The last stage of a nutrunner's planetary gearbox needs its sun gear, 400 a year. Positions run rearward from the front faces of the planets that it drives.

- Four planets, 22 teeth each, module 0.8, 20 degrees, from 0 to 21 mm, with their centres 17.6 mm from the axis. The fixed ring has 66 teeth; the stage's ratio is 4.
- The carrier that drives the sun begins at 31.7 mm. It has a toothed hole with 22 spaces of the same module, 18.37 mm major and 16.32 mm minor diameter, and 6 mm deep.
- Another sun's end stands at 38 mm.
- A carrier cheek's face stands at -0.6 mm. It has a hole 21.1 mm wide, in which a shaft's end stands at -0.9 mm.
- The sun must stay fixed in its carrier, which floats.
- Torque is 49 N m in both directions for about a second per tightening, in grease.

A ratio of 4 in a 66-tooth ring fixes 22 teeth. Each mesh carries 49/(4 × 0.0088) = 1.39 kN, which puts about 1,300 MPa on the flanks even if the planets share perfectly. Only a hardened case stands that, so the gear is 16MnCr5, hobbed and case-hardened.

The teeth run the full 37.7 mm. The hob passes straight through, and the same teeth become the spline that drives the gear. Over the last 5.7 mm they are topped from 19.2 to 18.4 mm and ground there, which presses into the carrier 0.03 mm tight. The 0.4 mm step stops against the carrier's face and sets the depth.

Inside the spline each tooth carries about 250 N, or some 43 MPa on its side. The front end reaches 0.3 mm past the planets, so its 0.5 mm chamfer takes almost no width from the mesh, and 0.6 mm remains to the shaft's end, since the cheek's hole is wider than the gear.

The model, in build123d:

```python
"""Third sun. z = 0 is its front end, 0.3 mm ahead of the planets' front faces, and z runs rearward."""

from math import acos, cos, degrees, pi, radians, sin, tan
from build123d import *

def polar(radius, angle):
    return radius * cos(radians(angle)), radius * sin(radians(angle))


STACK_AT = 68
MODULE = 0.8
PRESSURE_ANGLE = 20
BACKLASH = 0.04
SUN_TEETH = {1: 24, 2: 22, 3: 22}
NEEDLE_CAGE = {1: (6, 9, 8), 2: (8, 11, 10), 3: (8, 11, 10)}
NEEDLE_ROWS = {1: 1, 2: 1, 3: 2}
SIDE_THICK, SIDE_RECESS, SIDE_PLAY = 1, 0.5, 0.1
SIDE_GAP = SIDE_THICK - SIDE_RECESS + SIDE_PLAY
FACE_WIDTH = {stage: NEEDLE_ROWS[stage] * cage[2] + 2 * SIDE_RECESS for stage, cage in NEEDLE_CAGE.items()}
THRUST_WASHER, FLOAT = (38, 51.1, 1), 0.05
FRONT_CHEEK = {1: 5, 2: 6, 3: 9.5}
REAR_CHEEK = {1: 3.5, 2: 3.5, 3: 9}
WINDOW_HEIGHT = {stage: width + 2 * SIDE_GAP for stage, width in FACE_WIDTH.items()}
CARRIER_LEN = {stage: FRONT_CHEEK[stage] + WINDOW_HEIGHT[stage] + REAR_CHEEK[stage] for stage in SUN_TEETH}
STAGE_GAP = THRUST_WASHER[2] + 2 * FLOAT
CARRIER_AT = {stage: STACK_AT + STAGE_GAP + sum(CARRIER_LEN[ahead] + STAGE_GAP for ahead in range(stage + 1, 4)) for stage in SUN_TEETH}
SUN_STUB_D = 18.4
SUN_END_PLAY = 0.3
PINION_END_PLAY = 0.8  # to the first carrier's cheek; more than a sun's, since the motor's front bearing locates the pinion
SUN_AT = {stage: CARRIER_AT[stage] + FRONT_CHEEK[stage] + (PINION_END_PLAY if stage == 1 else SUN_END_PLAY) for stage in SUN_TEETH}


def corners(points, closed=True):
    """Works out chamfers and radii: (x, y, r) for each end of a line (r = 0) or an arc (r > 0 turns left)."""
    path = []
    for k, (x, y, *edge) in enumerate(points):
        if not edge or not closed and k in (0, len(points) - 1):
            path.append((x, y, 0))
            continue
        here, size = Vector(x, y), float(edge[0][1:])
        back, ahead = ((Vector(*points[(k + step) % len(points)][:2]) - here).normalized() for step in (-1, 1))
        rounded = edge[0][0] == "R"
        reach = size / tan(acos(back.dot(ahead)) / 2) if rounded else size
        start, end = here + back * reach, here + ahead * reach
        if not path or (Vector(*path[-1][:2]) - start).length > 1e-6:
            path.append((start.X, start.Y, 0))
        path.append((end.X, end.Y, rounded * size * (1 if ahead.cross(back).Z > 0 else -1)))
    return path


def outline(points, plane=Plane.XY):
    path = corners(points)
    with BuildSketch(plane) as sketch:
        with BuildLine():
            for (*start, _), (*end, radius) in zip(path[-1:] + path, path):
                if radius:
                    RadiusArc(tuple(start), tuple(end), -radius)
                else:
                    Line(tuple(start), tuple(end))
        make_face()
    return sketch.sketch


def section(outside, bore=()):
    """The half section of a turned piece; both profiles run from front to rear."""
    bore = bore or [(0, outside[0][1]), (0, outside[-1][1])]
    return outline([(d / 2, *rest) for d, *rest in [*outside, *reversed(bore)]], Plane.XZ)


def flank(teeth, inner, outer, thicker, steps):
    """Points of an involute flank from the inner to the outer diameter: (radius, degrees from the tooth's middle)."""
    base, involute = MODULE * teeth / 2 * cos(radians(PRESSURE_ANGLE)), lambda angle: tan(angle) - angle
    half = (pi / 2 + thicker / MODULE) / teeth + involute(radians(PRESSURE_ANGLE))
    start = max(base, inner / 2)
    radii = [inner / 2] * (start > inner / 2) + [start + (outer / 2 - start) * (k / steps) ** 1.3 for k in range(steps + 1)]
    return [(r, degrees(half - involute(acos(min(base / r, 1))))) for r in radii]


def toothed(teeth, inner, outer, thicker, z=0):
    """A toothed disc with a tooth on +x; taken out of a ring, it leaves inner teeth."""
    side = flank(teeth, inner, outer, thicker, 2)
    with BuildSketch(Plane.XY.offset(z)) as sketch:
        with BuildLine():
            for middle in (360 / teeth * k for k in range(teeth)):
                left, right = ([polar(r, middle + way * angle) for r, angle in side] for way in (1, -1))
                for points in (left, right):
                    ThreePointArc(*points[-3:])
                    if len(points) > 3:
                        Line(*points[:2])
                ThreePointArc(right[-1], polar(outer / 2, middle), left[-1])
                ThreePointArc(left[0], polar(inner / 2, middle + 180 / teeth), polar(inner / 2, middle + 360 / teeth - side[0][1]))
        make_face()
    return sketch.sketch


def gear(teeth, z=0):
    return toothed(teeth, MODULE * (teeth - 2.5), MODULE * (teeth + 2.2), -BACKLASH, z)


def tip_d(teeth):
    return MODULE * (teeth + 2)


def sun_profile(stage, stock=0):
    """The teeth run on, topped, into the carrier of the stage before; the step is their stop."""
    stop = CARRIER_AT[stage - 1] - SUN_AT[stage]
    tip, end = tip_d(SUN_TEETH[stage]), stop + FRONT_CHEEK[stage - 1] - SUN_END_PLAY
    return [(tip, 0, "C0.5"), (tip, stop), (SUN_STUB_D + stock, stop), (SUN_STUB_D + stock, end, "C0.5")]


stage = 3

with BuildPart() as wheel:
    revolve(section(sun_profile(stage)), axis=Axis.Z)
    extrude(gear(SUN_TEETH[stage]), sun_profile(stage)[-1][1], dir=(0, 0, 1), mode=Mode.INTERSECT)

result = wheel.part
```
